A quadcopter lands on four feet, one under each motor at the tip of its arm. Datum: the motor's axis at ground level, x outward, z up, in mm.

- Arm: underside at z = 13, 5 thick, 21.8 wide at the motor, rounded tip at x = 20.5.
- Two of the motor's four M3 screws, at (6.7, ±6.7), come from below with heads 5.7 across, and can hold the foot too. They are M3 x 10 with a nylon patch; the inner two bear directly on the aluminium arm.
- The motor's base stands on the arm, reaching 12.5 from the axis. Its bell, 34 across, turns above, with its lower edge at z = 23.8.
- A 7 mm bore in the arm, on the axis, must stay reachable from below.
- Hard landing on gravel: 90 N on one foot. The foot must also guard the arm's tip against knocks.
- 80,000 a year.

Gravel and knocks call for something that gives and springs back, so the foot is moulded in TPU. It slides over the arm's tip like a shoe: a floor below, a wall round the end and a lip above. The mouth is 22.4 mm wide, 0.3 mm clear on each side, and a slide in the mould draws it inboard.

The two motor screws clamp a 2 mm web against the arm. TPU creeps under their heads and the preload fades, so a nylon patch keeps them from backing out, and the two inner screws, metal on metal, hold the motor tight. The outer two are M3 x 10: past 2 mm of web and 5 mm of arm, 3 mm is left to grip in the motor's base. Their heads sit up inside 6.4 mm bores, away from the stones.

Below the arm the body tapers to a sole of about 53 mm², which sees 1.7 MPa in the hard landing if all of it bears. On gravel a stone may bear on only part of it and press several times harder there; the TPU dents round the stone and springs back. A pocket 4.4 mm wide cores out the thick part under the arm, so that it cools sooner. Lumps about 7 mm thick remain beside it, against 2 mm in the walls; they set the cooling time and may sink a little, which a foot can bear.

The lip is cut back to 13.3 mm from the axis to clear the motor's base, and its top at z = 20.5 stays 3.3 mm below the bell. An 8 mm notch keeps the arm's bore open. Outer faces have at least 1° of draft.

CAD program (CadQuery, mm):

```python
"""Foot. Slides over the arm's tip; the two outer motor screws hold it. x runs outward from the motor's axis."""

import math
import cadquery as cq

PLATE_T = 2.5
ARM_T = 5
LOWER_Z = 10.5
ARM_Z = LOWER_Z + PLATE_T
CLAMP_Z = ARM_Z + ARM_T
M3_HOLE = 3.2
DRAFT = 1
CORE_DRAFT = 0.6
BOLT_CIRCLE = 19
PAD_HALF = 10.9
ARM_TIP = 20.5
BOLT = BOLT_CIRCLE / 2 * math.sqrt(0.5)
FOOT_KNEE, FOOT_TOP, FOOT_PLAY, FOOT_WEB, FOOT_BORE, FOOT_CLEAR_R = 9, 20.5, 0.3, 2, 6.4, 13.3
FOOT_PLAN = [(2.3, 4.6, 1), (2.3, 11, 2), (8.5, 13.6, 3), (23.3, 3.2, 3.5)]
FOOT_SOLE = [(9.5, 1.8, 0.5), (9.5, 4.6, 1), (11.5, 5.2, 1.5), (16.2, 2, 1.8)]
FOOT_WALL_U, FOOT_BOSS_D, FOOT_BOSS_Z, FOOT_NOTCH_D = 7.5, 8.4, 6.5, 8
FOOT_CORE, FOOT_CORE_END = (4.4, 5), 17  # cores out the pad under the arm


def outline(workplane, corners):
    """A closed wire through corners (x, y) or (x, y, radius)."""
    points, runs = [cq.Vector(c[0], c[1]) for c in corners], []
    for k, (corner, p) in enumerate(zip(corners, points)):
        a, b = (points[k - 1] - p).normalized(), (points[(k + 1) % len(points)] - p).normalized()
        half = math.acos(max(-1, min(1, a.dot(b)))) / 2
        r = corner[2] if len(corner) > 2 else 0
        if half > math.pi / 2 - 1e-6:
            continue
        reach = r / math.tan(half)
        runs.append((r, p + a * reach, p + (a + b).normalized() * (r / math.sin(half) - r), p + b * reach))
    wire = workplane.moveTo(runs[0][1].x, runs[0][1].y)
    for k, (r, start, middle, end) in enumerate(runs):
        if k > 0:
            wire = wire.lineTo(start.x, start.y)
        if r > 0:
            wire = wire.threePointArc((middle.x, middle.y), (end.x, end.y))
    return wire.close()


def lean(height, angle=DRAFT):
    return height * math.tan(math.radians(angle))


def pin_along(base, d, length, direction=(0, 0, 1)):
    """A drafted round from the base along the direction: d across at its root, narrower at its tip."""
    return cq.Solid.makeCone(d / 2, d / 2 - lean(length), length, cq.Vector(*base), cq.Vector(*direction))


def about_x(half, z=0):
    """An outline at height z that is symmetric about the x axis."""
    mirrored = [(c[0], -c[1], *c[2:]) for c in half]
    return outline(cq.Workplane("XY", origin=(0, 0, z)), mirrored + half[::-1])


def foot_mouth(reach):
    """The room for the arm's tip, from so far inboard of the motor's axis; its roof and sides open that way."""
    half, widest, tip = PAD_HALF + FOOT_PLAY, BOLT + 2.1, ARM_TIP + FOOT_PLAY
    roof = CLAMP_Z + FOOT_PLAY
    plan = about_x([(-reach, half + lean(reach + widest)), (widest, half, 3.6), (tip, 2.2, 2.2)], ARM_Z).extrude(FOOT_TOP)
    side = (
        cq.Workplane("XZ")
        .polyline([(-reach, ARM_Z), (tip, ARM_Z), (tip, roof), (-reach, roof + lean(reach + tip, CORE_DRAFT))])
        .close()
        .extrude(2 * half, both=True)
    )
    return plan.intersect(side)


def foot_bores():
    """For the two screws and their heads."""
    web = ARM_Z - FOOT_WEB
    return [
        pin_along((BOLT, v, z), d + 2 * lean(depth), depth)
        for v in (-BOLT, BOLT)
        for z, d, depth in ((0, FOOT_BORE, web), (web, M3_HOLE + 0.2, FOOT_WEB))
    ]


knee = about_x(FOOT_PLAN, FOOT_KNEE)
foot = cq.Workplane(obj=cq.Solid.makeLoft([about_x(FOOT_SOLE).val(), knee.val()], True))
foot = foot.union(knee.extrude(FOOT_TOP - FOOT_KNEE, taper=DRAFT))
for v in (-BOLT, BOLT):
    foot = foot.union(cq.Workplane(obj=pin_along((BOLT, v, FOOT_KNEE), FOOT_BOSS_D, FOOT_KNEE - FOOT_BOSS_Z, (0, 0, -1))))

wall = (
    cq.Workplane("XZ")
    .polyline([(0, ARM_Z), (FOOT_WALL_U, ARM_Z), (FOOT_WALL_U + lean(FOOT_TOP - ARM_Z), FOOT_TOP), (0, FOOT_TOP)])
    .close()
    .extrude(2 * PAD_HALF, both=True)
)
foot = foot.cut(wall).cut(foot_mouth(0))
for bore in foot_bores():
    foot = foot.cut(cq.Workplane(obj=bore))
foot = foot.cut(cq.Workplane("XY").circle(FOOT_NOTCH_D / 2).extrude(ARM_Z))

core = (
    cq.Workplane("YZ", origin=(0, 0, FOOT_KNEE))
    .placeSketch(cq.Sketch().rect(*FOOT_CORE).vertices().fillet(1.2))
    .extrude(FOOT_CORE_END, taper=DRAFT)
)
clearance = cq.Solid.makeCone(FOOT_CLEAR_R, FOOT_CLEAR_R + lean(FOOT_TOP), FOOT_TOP, cq.Vector(0, 0, CLAMP_Z))
foot = foot.cut(core).cut(cq.Workplane(obj=clearance))

result = foot
```
